- This part carries the ball joint of a small trailer's hitch above the robot's tongue.
- Heights are taken from the tongue's flat top, which is 20 mm wide.
- An M6 screw passes upright through ball, spacer and tongue, and clamps them together.
- The ball's lower neck, 8.2 mm in diameter, ends at height 7. The ball's centre is at 15.
- The trailer's eye swings about that centre and tilts 35 degrees to every side. The eye is 25 mm across and 4 thick, its underside 4 below the centre when level, with a 17.5 mm hole there.
- The trailer pulls sideways at the ball with up to 75 N in a jerk.
- Mud and water; one a year.

The height is settled: 7 mm. What is open is the outline, and the tilting eye decides it. At 35 degrees the lower edge of the eye's hole comes to 4.9 mm from the screw's axis at height 6.7. A plain 12 mm bush, 6 mm in radius, would be hit.

So the top is a neck of 8.2 mm, the same as the ball's, which leaves 0.8 mm. Below height 5 it widens in a cone to a 12 mm foot, 2 mm high. The foot matters because 75 N at height 15 tries to tip the stack with 1.1 N m, and the clamped joint resists that over its footprint.

The bore is 6.2 mm for the screw. That leaves a wall of only 1 mm in the neck, under the full clamping force and in mud, so I turn it from stainless bar.

The model, in CadQuery:

```python
"""Hitch spacer."""

import cadquery as cq

TOP_Z = 123
SHEET = 2
LID_Z = TOP_Z + SHEET
HITCH_Z = 150
BAR_T = 4
PAD_T = 6
BALL_REACH = 8
TONGUE_TOP = LID_Z + PAD_T + BAR_T
SPACER_H, SPACER_D, SPACER_NECK, SPACER_BORE = HITCH_Z - BALL_REACH - TONGUE_TOP, 12, 8.2, 6.2

spacer = (
    cq.Workplane("XZ")
    .polyline([
        (SPACER_BORE / 2, 0),
        (SPACER_D / 2, 0),
        (SPACER_D / 2, 2),
        (SPACER_NECK / 2, SPACER_H - 2),
        (SPACER_NECK / 2, SPACER_H),
        (SPACER_BORE / 2, SPACER_H),
    ])
    .close()
    .revolve(360, (0, 0), (0, 1))
)

result = spacer
```
